Between a motor and the spur gears of a small drive, this gear turns the motion through a right angle and slows it about three times, at up to 3,760 rpm and 16 N mm. It runs on a fixed 2 mm steel pin; along the pin from the height of the motor's axis, it rests on a seat at -4.55 mm and has the next gear above it at 3.0 mm. The motor's pinion has 9 teeth of module 0.5, shifted by 0.4, with a tip radius of 2.85 mm, and lies 4.75 to 8.75 mm from the pin's axis; the gear to be driven has 35 teeth of module 0.5, shifted by -0.2, on an axis 12.25 mm away, between 0.1 and 1.6 mm, and must turn 2.5 times slower. A flange on that second axis leaves 8.5 mm of radius, and 12,000 greased gears are needed a year.

I mould both sets of teeth in one acetal piece, so no joint has to carry the torque between them. All teeth open the same way and come from one mould plate.

Twenty-eight crown teeth against 9 give 3.11:1. They lie between 6.9 and 8 mm radius and are 1 mm high. Each is shaped as the rack that the pinion rolls on at that radius. The rim ends at 8.1 mm, inside the flange's limit.

The spur pinion has 14 teeth, for 2.5:1, shifted outward by 0.2 module. Its root radius of 2.95 mm leaves 1.9 mm of wall over the 2.1 mm bore. A plain foot of 4.2 mm radius under it keeps the mould's slender tooth forms short, and still clears the motor pinion's end by 0.55 mm. Small collars at both ends take the thrust and keep the gear faces apart.

CAD program (CadQuery, mm):

```python
"""Crown gear."""

from math import acos, cos, degrees, pi, radians, sin, tan
import cadquery as cq

LEAD_IN = 0.3  # chamfer at the bore's lower mouth
PIN_D = 2
GEAR_PLAY = 0.1
MODULE, PRESSURE, BACKLASH = 0.5, 20, 0.1
MOTOR_TEETH = 9
CROWN_TEETH = 28
PINION_TEETH = 14
SHIFT = 0.2
MOTOR_SHIFT = 0.4
ADDENDUM, DEDENDUM, ROOT_H = 1.1, 1.3, 0.6  # in modules: long teeth with round roots; contact ratio 1.67, and 1.3 with all play taken up
CROWN_STAGE = CROWN_TEETH / MOTOR_TEETH
GEAR_HUB_D, THRUST = 4.2, 0.2  # the thrust collars keep the gears' faces apart
CROWN_FOOT_Z, CROWN_ROOT_Z, CROWN_TIP_Z, CROWN_TOP_Z = -4.5, -2.95, -1.95, 2.95
CROWN_STEP_R, CROWN_IN_R, CROWN_OUT_R, CROWN_RIM_R, CROWN_WEB = 4.2, 6.9, 8, 8.1, 1.2


def polar(r, angle):
    return r * cos(radians(angle)), r * sin(radians(angle))


def flank(teeth, shift, r):
    """Half the angle, in degrees, that an involute tooth takes up at radius r."""
    pressure = radians(PRESSURE)
    roll = acos(min(MODULE * teeth / 2 * cos(pressure) / r, 1))
    thickness = pi / 2 + 2 * shift * tan(pressure) - BACKLASH / 2 / MODULE
    return degrees(thickness / teeth + tan(pressure) - pressure - tan(roll) + roll)


def spur(teeth, shift, addendum=ADDENDUM):
    """The outline of a spur gear with fully rounded roots, with a tooth on +x."""
    pitch = MODULE * teeth / 2
    root, tip = pitch - MODULE * (DEDENDUM - shift), pitch + MODULE * (addendum + shift)
    start = max(pitch * cos(radians(PRESSURE)), root + MODULE * ROOT_H)
    middle, step = (start + tip) / 2, 360 / teeth
    foot, waist, crest = (flank(teeth, shift, r) for r in (start, middle, tip))
    outline = cq.Workplane("XY").moveTo(*polar(start, -foot))
    for k in range(teeth):
        at = k * step
        outline = (
            outline.threePointArc(polar(middle, at - waist), polar(tip, at - crest))
            .lineTo(*polar(tip, at + crest))
            .threePointArc(polar(middle, at + waist), polar(start, at + foot))
            .threePointArc(polar(root, at + step / 2), polar(start, at + step - foot))
        )
    return outline.close()


def crown_tooth(r):
    """A crown tooth's section at radius r: the rack that the motor's pinion rolls on there."""
    rolling = r / CROWN_STAGE
    slope = tan(acos(MODULE * MOTOR_TEETH / 2 * cos(radians(PRESSURE)) / rolling))
    half = pi * r / CROWN_TEETH - rolling * radians(flank(MOTOR_TEETH, MOTOR_SHIFT, rolling)) - BACKLASH / 2
    root, tip = (half - (z + rolling) * slope for z in (CROWN_ROOT_Z, CROWN_TIP_Z))
    return (-root, CROWN_ROOT_Z), (root, CROWN_ROOT_Z), (tip, CROWN_TIP_Z), (-tip, CROWN_TIP_Z)


tooth = (
    cq.Workplane("YZ", origin=(CROWN_IN_R, 0, 0))
    .polyline(crown_tooth(CROWN_IN_R))
    .close()
    .workplane(offset=CROWN_OUT_R - CROWN_IN_R)
    .polyline(crown_tooth(CROWN_OUT_R))
    .close()
    .loft(ruled=True)
)
teeth = cq.Workplane("XY").polarArray(0, 0, 360, CROWN_TEETH).eachpoint(tooth.val())

web = cq.Workplane("XY", origin=(0, 0, CROWN_ROOT_Z)).circle(CROWN_RIM_R).extrude(-CROWN_WEB)
hub = cq.Workplane("XY", origin=(0, 0, CROWN_FOOT_Z)).circle(GEAR_HUB_D / 2).extrude(CROWN_ROOT_Z - CROWN_FOOT_Z)
# a plain foot under the pinion keeps the mould's teeth short
step = cq.Workplane("XY", origin=(0, 0, CROWN_ROOT_Z)).circle(CROWN_STEP_R).extrude(CROWN_TIP_Z - CROWN_ROOT_Z)
pinion = (
    spur(PINION_TEETH, SHIFT)
    .extrude(CROWN_TOP_Z - 2 * THRUST - CROWN_ROOT_Z)
    .translate((0, 0, CROWN_ROOT_Z))
)
collar = cq.Workplane("XY", origin=(0, 0, CROWN_TOP_Z)).circle(GEAR_HUB_D / 2).extrude(-2 * THRUST)

gear = (
    web.union(hub)
    .union(step)
    .union(teeth)
    .union(pinion)
    .union(collar)
    .faces("<Z")
    .workplane()
    .hole(PIN_D + GEAR_PLAY)
)
gear = gear.faces("<Z").edges(cq.selectors.RadiusNthSelector(0)).chamfer(LEAD_IN)

result = gear
```
